Dust and splashes must not get in where an upright motor passes through the floor of a cast cover. The cover's floor lies 7 mm above an unmachined land of 201 x 196 mm with 12 mm corner radii; out of this land rises the motor's machined pad, 177 x 163 mm with the same corner radii and 7 mm high, set in by 12 mm at both ends of the 201 mm length and by 17 and 16 mm at the other two sides. The motor's flange, 174 mm square, stands on the pad and overhangs it by 4 and 7 mm at these two sides; the floor's opening round the flange is 177 mm square. The piece has to fill that gap all round the pad, carry no load and let the cover be taken off again; 300 a year.

The land stays as cast, so the gap isn't exactly 7 mm anywhere. Solid rubber 7 mm thick would leak at the low spots or hold the cover up at the high ones. Closed-cell foam, 10 mm thick, is squeezed by 3 mm, which takes up the casting's unevenness with little force on the cover and soaks up no water.

The outside follows the land. The opening is 178 x 164 mm, half a millimetre clear of the pad on every side, so the frame drops over the pad and is located by it. It goes on before the motor, whose flange then covers its inner edge at two sides. That leaves a band at least 11.5 mm wide, stiff enough to handle in one piece; the cover's floor lies over at least 7 mm of it.

It has no screw holes, since the cover clamps it. A steel-rule die cuts both outlines in one stroke.

CAD program (CadQuery, mm):

```python
"""Gasket under the cast cover, here called the tub. Shuts the slot between its floor and the upright motor, J1.

z points up; the land lies at z = 355, the pad's top and the underside of the cover's floor at 362.
The foam is drawn as cut, 10 thick, so it reaches 1.5 past the gap above and below.
"""

import cadquery as cq


def inset(outline, by):
    """A rectangular outline (x0, x1, y0, y1) with every side moved inward."""
    x0, x1, y0, y1 = outline
    return x0 + by, x1 - by, y0 + by, y1 - by


J1_PAD, J1_PAD_OUTLINE = 362, (-128, 49, -231, -68)
TUB_LAND, TUB_LAND_OUTLINE, TUB_SPONGE = J1_PAD - 7, (-140, 61, -248, -52), 10  # a foam frame lies on it, round the pad


def slab(outline, start, end, radius):
    x0, x1, y0, y1 = outline
    return (
        cq.Workplane("XY", origin=((x0 + x1) / 2, (y0 + y1) / 2, start))
        .rect(x1 - x0, y1 - y0)
        .extrude(end - start)
        .edges("|Z")
        .fillet(radius)
    )


def gasket_under(face, thick, gap):
    middle = face - gap / 2
    return middle - thick / 2, middle + thick / 2


bottom, top = gasket_under(J1_PAD, TUB_SPONGE, J1_PAD - TUB_LAND)

gasket = slab(TUB_LAND_OUTLINE, bottom, top, 12).cut(
    slab(inset(J1_PAD_OUTLINE, -0.5), bottom, top, 12.5)
)

result = gasket
```
